- Supports a 1 mm nitrile lip that closes the gap between a moving block and the top of a rail wall.
- Heights from the base, widths from the centre plane, lengths from the block's middle.
- Block: side at 19, ends at ±27.2. Plastic caps follow, out to ±33.7, then wipers and steel plates, out to ±36.4.
- The wipers and plates have slots from 14.6 to 18 mm out, heights 23.25 to 24.8. The caps are open there too, and on out to their sides.
- Rail top: slopes from height 23.0 at 21 mm out to 23.6 at 23.3 mm out, then runs flat.
- The lip is bonded underneath, with its lower face at height 23.3. Only its outer edge should press on the slope.
- A saddle passes over at height 25.5. There is no room for screws.
- Dust, grease; 2,000 a year.

With no room for screws, the strip holds itself. A 3 mm wide tongue at each end runs through cap and wiper into the plate's slot, and the plates trap it.

The sheet is 0.46 mm stainless steel. With the 1 mm lip below, its top is at height 24.8, which fits the slot and stays 0.7 mm under the saddle. The strip is 72.8 mm long over its tongues, and its inner edge runs 0.2 mm from the block.

The flat part ends 22.6 mm out. There the rail's slope stands at 23.42, so the lip's edge is pressed in by 0.12 mm and drags little. Beyond it, a 1.9 mm flange bends down 10°. It stiffens the thin edge and shields the lip from above, and stays about 0.35 mm off the rail.

The blank is laser-cut and the flange formed afterwards.

CAD program (OpenSCAD, mm):

```openscad
// Top seal strip. Its outer edge is bent down toward the rail. z = 0 is its flat underside, at height 24.3 from the base.

$fn = 96;

BLOCK_L = 54.4;
PLATE_T = 1.52;  // end plates
CAP_T = 6.5;
WIPER_ROOM = 1.2;
END_STACK = CAP_T + WIPER_ROOM + PLATE_T;
CARRIAGE_HALF = BLOCK_L / 2 + END_STACK;
STRIP_T = 0.46;
STRIP_FROM = 19.2;
STRIP_BEND_Y = 22.6;
STRIP_FLANGE = 1.9;
STRIP_ANGLE = 10;
STRIP_R = 0.5;
SEAL_TONGUE_Y = [14.8, 17.8];
SEAL_TONGUE_R = 0.5;
SEAL_PLAY = 0.2;

SEAL_HALF = BLOCK_L / 2 + CAP_T - SEAL_PLAY;

// In plan, on the +y side: it runs beside the block, and steps in to a tongue through each cap, wiper and plate.
module seal_outline(outer_y) {
    root = BLOCK_L / 2 + 2 * SEAL_PLAY;
    near = SEAL_TONGUE_Y[0];
    far = SEAL_TONGUE_Y[1];

    translate([-SEAL_HALF, STRIP_FROM])
        square([2 * SEAL_HALF, outer_y - STRIP_FROM]);
    for (side = [0, 1])
        mirror([side, 0]) {
            translate([root, near])
                square([SEAL_HALF - root, outer_y - near]);
            hull() {
                translate([root, near])
                    square([SEAL_HALF - root, far - near]);
                for (y = [near + SEAL_TONGUE_R, far - SEAL_TONGUE_R])
                    translate([CARRIAGE_HALF - SEAL_TONGUE_R, y])
                        circle(SEAL_TONGUE_R);
            }
        }
}

// A point of the bend's section (y, z), at radius r and angle a, then straight on by run.
function bend_point(r, a, run = 0) = [
    STRIP_BEND_Y + r * sin(a) + run * cos(a),
    -STRIP_R + r * cos(a) - run * sin(a)
];

// The bend and its flange, with a flat lap into the strip.
module bend_section(lap = 1) {
    outer_r = STRIP_R + STRIP_T;
    steps = 10;
    polygon([
        [STRIP_BEND_Y - lap, 0],
        for (i = [0:steps]) bend_point(STRIP_R, STRIP_ANGLE * i / steps),
        bend_point(STRIP_R, STRIP_ANGLE, STRIP_FLANGE),
        bend_point(outer_r, STRIP_ANGLE, STRIP_FLANGE),
        for (i = [steps:-1:0]) bend_point(outer_r, STRIP_ANGLE * i / steps),
        [STRIP_BEND_Y - lap, STRIP_T]
    ]);
}

union() {
    linear_extrude(STRIP_T)
        seal_outline(STRIP_BEND_Y);
    rotate([90, 0, 90])
        linear_extrude(2 * SEAL_HALF, center = true)
            bend_section();
}
```
